The frame of a linear stage stands on a machine bed and carries two rails, a screw between them and an end plate at each end, 546 mm apart. Heights are from the bed, sideways distances from the centreline. The rails are 15 mm wide, centred at ±35 on seats at 31, each held by nine M4 screws at 60 pitch that reach 9 below the seat; one more M4 a side, 6 from each end, holds a bearing support. The screw's axis is at 37 and its nut is 53 mm high and 34 wide. End plates need M5 threads at (±47, 24.5) and M3 at (±56, 48). A carriage passes outside ±61.5 and above 58.5; between the side walls it and its guide blocks reach out to ±52. The bed takes M6 nuts at ±40, and sensors take M3 nuts along both sides. A strip 14.5 wide and 1 thick is taped along each side, centred at 33.5. Each of four guide blocks presses with 441 N, and an end stop pulls with 3 kN. Indoors; 500 a year.

Almost everything the frame needs runs along its length, so one extruded section in 6063-T6 does it, and 500 a year pay for the die. The trough is 52 mm wide with its floor at 8, leaving 2.5 mm below the nut.

The rail seats carry a 1.5 mm shoulder at ±42.5 that sets each rail straight. Below them a closed chamber saves metal but leaves 11 mm for the M4 threads, of which the rail screws use 9. The M5 and M3 holes are extruded at core size, so the ends are only tapped.

The underside is relieved by 2 mm in the middle, so the base stands on two feet directly below the rails. These are milled first, and the seats are cut from them. T-slots at ±40 and in the sides take nuts at any position. The side walls rise to 57 at ±60, which leaves 1.5 mm to the carriage outside and above. Their inner lips at ±53 leave 1 mm to the carriage and its guide blocks.

The part in FreeCAD (millimetres):

```python
"""Base."""

import math

import FreeCAD as App
import Part
from FreeCAD import Vector

PITCH = {3: 0.5, 5: 0.8}
BASE_L, BASE_W, BASE_H = 546, 120, 57
END_X, SIDE_Y = BASE_L / 2, BASE_W / 2
FOOT_CHAMFER, SHOULDER_R = 3, 6
WALL_Y, LIP_Y, LIP_Z = 56, 53, 44
SEAT_Z, LEDGE_Z = 31, 32.5
TROUGH_Y, TROUGH_Z = 26, 8
RELIEF_Y, RELIEF_Z = 26, 2  # the underside bears only below the rails
CHAMBER_Y, CHAMBER_Z, CHAMBER_W, CHAMBER_H = 40.5, 16, 21, 8
FOOT_SLOT_Y, FOOT_SLOT = 40, (8.2, 2.2, 16.5, 6.8)  # mouth, lip, width, depth: slot 8 for drop-in M6 T-nuts
SIDE_SLOT_Z, SIDE_SLOT = 15.5, (5, 1.8, 11.5, 4.55)  # slot 5 for the drop-in M3 T-nuts of sensor brackets
LOW_PORT, HIGH_PORT = (47, 24.5), (56, 48)  # screw ports, M5 and M3
PORT_THREAD = {5: 16, 3: 12}
STRIP_Z = 33.5
STRIP_RECESS_W, STRIP_RECESS = 15, 0.8
RAIL_W = 15
RAIL_Y = 35
RAIL_PITCH = 60
RAIL_BOLTS = 9
DATUM_Y = RAIL_Y + RAIL_W / 2
SUPPORT_T = 12
SUPPORT_X = END_X - SUPPORT_T / 2
SIDES = (-1, 1)


def grid(length, width):
    return [(a * length / 2, b * width / 2) for b in SIDES for a in SIDES]


RAIL_XS = [(k - (RAIL_BOLTS - 1) / 2) * RAIL_PITCH for k in range(RAIL_BOLTS)]
RAIL_HOLES = [(x, side * RAIL_Y) for side in SIDES for x in RAIL_XS]
EAR_HOLES = grid(2 * SUPPORT_X, 2 * RAIL_Y)


def symmetric(*half):
    """A face in YZ from the corners (y, z) or (y, z, radius) of its right half, from the bottom up."""
    corners = [*half, *((-c[0], *c[1:]) for c in reversed(half))]
    points = [Vector(0, c[0], c[1]) for c in corners]
    turns = []
    for i, corner in enumerate(corners):
        point = points[i]
        if len(corner) < 3:
            turns.append((point, None, point))
            continue
        radius = corner[2]
        back = (points[i - 1] - point).normalize()
        ahead = (points[(i + 1) % len(points)] - point).normalize()
        angle = back.getAngle(ahead) / 2
        reach = radius / math.tan(angle)
        middle = point + (back + ahead).normalize() * (radius / math.sin(angle) - radius)
        start, end = point + back * reach, point + ahead * reach
        turns.append((start, Part.Arc(start, middle, end).toShape(), end))

    edges = []
    for (_, arc, end), (start, _, _) in zip(turns, turns[1:] + turns[:1]):
        if arc:
            edges.append(arc)
        edges.append(Part.LineSegment(end, start).toShape())
    return Part.Face(Part.Wire(edges))


def t_slot(mouth, lip, width, depth):
    return symmetric((mouth / 2, 0), (mouth / 2, lip), (width / 2, lip, 0.5), (width / 2, lip + depth, 0.5))


def screw_port(diameter, slit, length):
    """A round port with a slit that runs down from its centre."""
    radius, y = diameter / 2, slit / 2
    z = -math.sqrt(radius ** 2 - y ** 2)
    left, right = Vector(0, -y, z), Vector(0, y, z)
    arc = Part.Arc(left, Vector(0, 0, radius), right).toShape()
    sides = Part.makePolygon([right, Vector(0, y, -length), Vector(0, -y, -length), left])
    return Part.Face(Part.Wire([arc] + sides.Edges))


def along(face, y, z, angle=0, x=-END_X, length=BASE_L):
    """The face turned about X, moved to its place and extruded along the stage."""
    placed = face.rotated(Vector(0, 0, 0), Vector(1, 0, 0), angle).translated(Vector(x, y, z))
    return placed.extrude(Vector(length, 0, 0))


def low_port(diameter):
    return screw_port(diameter, 2, LOW_PORT[1] - CHAMBER_Z)


def high_port(diameter):
    return screw_port(diameter, 1.4, HIGH_PORT[0])


def base_section():
    """The channel."""
    return symmetric(
        (RELIEF_Y - RELIEF_Z, RELIEF_Z), (RELIEF_Y, 0), (SIDE_Y - FOOT_CHAMFER, 0), (SIDE_Y, FOOT_CHAMFER),
        (SIDE_Y, BASE_H, SHOULDER_R), (LIP_Y, BASE_H, 0.5), (LIP_Y, LIP_Z, 1), (WALL_Y, LIP_Z - 2, 1), (WALL_Y, LEDGE_Z, 1.5),
        (DATUM_Y, LEDGE_Z), (DATUM_Y, SEAT_Z), (TROUGH_Y, SEAT_Z), (TROUGH_Y, TROUGH_Z, 3))


base = along(base_section(), 0, 0)

foot_slot, side_slot = t_slot(*FOOT_SLOT), t_slot(*SIDE_SLOT)
strip = symmetric((STRIP_RECESS, -STRIP_RECESS_W / 2), (STRIP_RECESS, STRIP_RECESS_W / 2))
chamber = symmetric((CHAMBER_W / 2, -CHAMBER_H / 2, 2), (CHAMBER_W / 2, CHAMBER_H / 2, 2))
for side in SIDES:
    for cutter in (
        along(foot_slot, side * FOOT_SLOT_Y, 0),
        along(side_slot, side * SIDE_Y, SIDE_SLOT_Z, side * 90),
        along(strip, side * SIDE_Y, STRIP_Z),
        along(chamber, side * CHAMBER_Y, CHAMBER_Z),
        along(low_port(5 - PITCH[5]), side * LOW_PORT[0], LOW_PORT[1]),
        along(high_port(3 - PITCH[3]), side * HIGH_PORT[0], HIGH_PORT[1], -side * 90),
    ):
        base = base.cut(cutter)
base = base.removeSplitter()

base = base.cut([
    Part.makeCylinder(4 / 2, SEAT_Z - CHAMBER_Z, Vector(x, y, CHAMBER_Z))
    for x, y in RAIL_HOLES + EAR_HOLES
])

for end in SIDES:
    for side in SIDES:
        base = base.cut(along(low_port(5), side * LOW_PORT[0], LOW_PORT[1], 0, end * END_X, -end * PORT_THREAD[5]))
        base = base.cut(along(high_port(3), side * HIGH_PORT[0], HIGH_PORT[1], -side * 90, end * END_X, -end * PORT_THREAD[3]))

result = base.removeSplitter()
Part.show(result)
```
